- Keeps two bearings in the housing of a robot's wrist when the gripper is pushed upward. Datum: the spindle's axis and the housing's top face.
- The upper bearing is 80 mm across and lies flush with that face. Only its outer ring may be touched; this begins at 71 mm across.
- A locknut, 68 mm across and 14 mm high, turns with the spindle right above the bearing.
- The aluminium face round the bearing can be drilled and tapped.
- On one side a gearbox stands 60 mm from the axis.
- Worst load: the lift sets the gripper down on an obstacle and pushes with 6.8 kN.
- It is under a cover, clean and dry.
- 30 a year.

A flat ring is enough, since bearing and housing face are flush. It is laser cut from 6 mm S235.

The bore of 72 mm clears the turning locknut by 2 mm all round and still covers 4 mm of the bearing's outer ring. The outside is 116 mm across, which keeps it 2 mm from the gearbox.

Four M6 screws sit on a 96 mm circle. Their threads leave 5 mm of aluminium beside the bearing's bore, and their heads stay on the ring. At 6.8 kN each takes 1.7 kN.

The bearing pushes 10 mm inside the screw circle, and between the screws nothing holds the ring down. The tilt bends each cross-section with 6,800 x 10 / (2π) = 10,800 N mm. Midway between two screws, which are 75 mm apart along their circle, the ring also bows like a beam, with 1,700 x 75 / 24 = 5,300 N mm. The section is 22 mm wide and has 22 x 6² / 6 = 132 mm³, so 16,100 / 132 = 122 MPa, and nearly a third more at the bore's edge. S235 yields at 235 MPa, so the ring holds.

The part in OpenSCAD (millimetres):

```openscad
// Bearing retainer.

$fn = 192;

CLEAR_M6 = 6.6;
BEARING_SHOULDER = 72;
RETAINER_D = 116;
RETAINER_T = 6;

RETAINER_BOLTS = circle_of(96, 4, 45);

function polar(r, angle, x = 0, y = 0) = [x + r * cos(angle), y + r * sin(angle)];

function circle_of(d, count, start = 0, x = 0, y = 0) =
    [for (k = [0 : count - 1]) polar(d / 2, start + 360 * k / count, x, y)];

module holes(points, d) {
    for (p = points)
        translate(p)
            circle(d = d);
}

linear_extrude(RETAINER_T)
    difference() {
        circle(d = RETAINER_D);
        holes([[0, 0]], BEARING_SHOULDER);
        holes(RETAINER_BOLTS, CLEAR_M6);
    }
```
